This is the fixed body of an outrunner motor for a drone soccer ball, a quadcopter in a cage. It holds the bearings and the wound stator and is screwed to the drone's arm.

Datum: the arm's top face at z = 0 and the motor's axis. Four M3 screws come up through the arm on a 16 mm circle, 90° apart, and enter by 3 mm. Two bearings, 4 × 9 × 4 mm, sit at z = 2.5 to 6.5 and z = 9 to 13. The stator has an 11 mm bore and sits at z = 6 to 13. Its windings start 7 mm from the axis and hang down to z = 4. Its leads run outward midway between two of the screws, in a sleeve 6 mm wide that starts 8.1 mm from the axis and lies at z = 1.2 to 4. A rotating bell of 28 mm diameter begins at z = 4.5.

The rotor lifts with 14 N through the lower bearing's outer ring, and torque peaks at 0.2 N m. The rotor's end float depends on the bearings' heights. 4,000 a year, indoors, with mass kept low.

Bearings and stator must share one axis, so this is a turned part. I use 7075-T6 aluminium for strength at low mass.

A tube of 10.96 mm takes the stator with room for adhesive, and a 12.4 mm collar stops it at z = 6, inside the windings. The bearings enter from opposite ends, each against a shoulder where the bore narrows to 8 mm. Lift pushes the lower bearing up against its shoulder. Inside the bearing's chamfer about 5 mm² of it touches, so 14 N is about 3 MPa, and neither glue nor press fit carries it. Both shoulders are held to 0.03 mm either way, because they set the end float.

The foot is 3.5 mm thick. That gives the screws their 3 mm of thread and stays 0.5 mm below the windings. It is milled to four lobes, 7 mm wide, leaving 2 mm of metal beside each thread, and the metal between them goes to save mass and to let the leads out. Their sleeve clears the lobes by 0.1 mm.

CAD program (build123d, mm):

```python
"""Motor base."""

from math import cos, radians, sin
from build123d import *

def sind(angle):
    return sin(radians(angle))


def cosd(angle):
    return cos(radians(angle))


def polar(r, angle, z=0.0):
    return Vector(r * cosd(angle), r * sind(angle), z)


MOTOR_PCD = 16  # the standard 16 x 16 mount of a 2207 motor: four M3, opposite holes 16 apart
FOOT_T, FOOT_LOBE_W, FOOT_FILLET = 3.5, 7, 4
SEAT_D = 12.4
TUBE_D = 11
TUBE_BORE = 8
STATOR_H = 7
STATOR_Z = 6
BEARING_D = 9
BEARING_W = 4
TUBE_TOP = STATOR_Z + STATOR_H
BEARING_Z = (2.5, TUBE_TOP - BEARING_W)
BOND, BEARING_PRESS = 0.04, 0.012
EDGE = 0.3


def turned(points):
    """A solid of revolution about z from (radius, z) points."""
    with BuildPart(mode=Mode.PRIVATE) as body:
        with BuildSketch(Plane.XZ):
            Polygon(*points, align=None)
        revolve(axis=Axis.Z)
    return body.part


MOTOR_BOLTS = [Pos(polar(MOTOR_PCD / 2, 45 + 90 * k)) for k in range(4)]

tube, seat, lower = (TUBE_D - BOND) / 2, (BEARING_D - BEARING_PRESS) / 2, BEARING_Z[0] + BEARING_W
post = turned([(0, FOOT_T), (SEAT_D / 2, FOOT_T), (SEAT_D / 2, STATOR_Z), (tube, STATOR_Z), (tube, TUBE_TOP - EDGE), (tube - EDGE, TUBE_TOP), (0, TUBE_TOP)])
bore = turned([(0, 0), (seat + EDGE, 0), (seat, EDGE), (seat, lower), (TUBE_BORE / 2, lower), (TUBE_BORE / 2, BEARING_Z[1]), (seat, BEARING_Z[1]),
               (seat, TUBE_TOP - EDGE), (seat + EDGE, TUBE_TOP), (0, TUBE_TOP)])
with BuildPart() as base:
    with BuildSketch() as foot:
        with PolarLocations(0, 2, 45, 180):
            SlotCenterToCenter(MOTOR_PCD, FOOT_LOBE_W)
        fillet(foot.vertices().sort_by_distance((0, 0, 0))[:4], FOOT_FILLET)
    extrude(amount=FOOT_T)
    add(post)
    add(bore, mode=Mode.SUBTRACT)
    with Locations(*MOTOR_BOLTS):
        Hole(3 / 2)  # M3

result = base.part
```
